A worm shaft runs in two angular contact bearings in a casting. This cap holds the outer bearing in and so keeps the pair preloaded. Heights are from the floor of the gear case, into which the bearing's bore opens.
- Bearing: 52 mm outside, its outer ring's face 5 mm below the floor. A ground shim, 1 mm thick and 42 mm inside, lies on it and sets the preload.
- Floor: four M5 threads on a 64 mm circle.
- Gear: its 32 mm hub turns through the middle of the cap, and its toothed disc starts 12 mm above the floor. Holes of 9 mm in the disc give a key access to the screws.
- Case: 95 mm bore round the gear.
- Thrust: 1.8 kN outward from the worm, besides the preload.
- Oil must reach the bearing.
- Quantity: 600 a year.

The shim sets the preload, so the cap only has to be stiff and seat the same way every time. It is a flanged ring, turned from C45 and drilled.

Its flange lies flat on the case's floor. A spigot of 51.96 mm reaches 4 mm down the bore, which is the 5 mm depth less the shim. Through the shim it presses on the outer ring alone, over about 520 mm², so 1,800 / 520 gives 3.5 MPa.

The 44 mm bore leaves 6 mm round the turning hub and lets oil through to the bearing. The flange is 78 mm across and 9 mm thick, so it ends 3 mm below the gear's disc. To keep that gap, the M5 heads sink into counterbores 5.5 mm deep, with 3.5 mm of steel left under them. Each screw carries a quarter of the thrust, 0.45 kN.

CAD program (build123d, mm):

```python
"""Worm cap."""

from math import cos, radians, sin
from build123d import *

FIT = 0.04
CLEAR, SINK = {5: 5.5, 6: 6.6, 8: 9, 10: 11}, {5: (10, 5.5), 6: (11, 6.5), 10: (18, 11)}
WORM_BEARING = (20, 52, 15)
NEAR_SEAT = 76
CASE_FLOOR = 96
SHIM_T = 1  # ground to the gauged bore and worm, to preload the bearings
NEAR_FACE, WORM_RELIEF, WORM_CAP_D, CAP_T = NEAR_SEAT + WORM_BEARING[2], 44, 78, 9


def polar(r, angle):
    return r * cos(radians(angle)), r * sin(radians(angle))


def circle_of(d, count, start=0):
    return [polar(d / 2, start + 360 * i / count) for i in range(count)]


WORM_CAP_SCREWS = circle_of(64, 4, 45)
UP, DOWN = [(Align.CENTER, Align.CENTER, end) for end in (Align.MIN, Align.MAX)]


def section(*corners):
    """Half section of a turned piece; each corner is (diameter, z) or (diameter, z, chamfer)."""
    with BuildSketch() as half:
        Polygon(*[(d / 2, z) for d, z, *_ in corners], align=None)
        for d, z, size in [c for c in corners if len(c) == 3]:
            chamfer(half.vertices().sort_by_distance((d / 2, z))[0], size)
    return Plane.XZ * half.face()


def at(points, z=0, frame=Pos()):
    return [frame * Pos(x, y, z) for x, y in points]


def drill(places, d, depth):
    with Locations(*places):
        Cylinder(d / 2, depth, align=DOWN, mode=Mode.SUBTRACT)


def counterbore(places, d, through, depth=None):
    drill(places, CLEAR[d], through)
    drill(places, SINK[d][0], depth or SINK[d][1])


d = WORM_CAP_D
spigot = WORM_BEARING[1]
height = CASE_FLOOR - NEAR_FACE - SHIM_T
bore = WORM_RELIEF
floor = CAP_T
screws = WORM_CAP_SCREWS

with BuildPart() as cap:
    revolve(section((0, -height), (spigot - FIT, -height, 0.5), (spigot - FIT, 0), (d, 0), (d, CAP_T, 0.5), (0, CAP_T)))
    drill([Pos(Z=floor)], bore, height + floor)
    counterbore(at(screws, CAP_T), 5, CAP_T)

result = cap.part
```
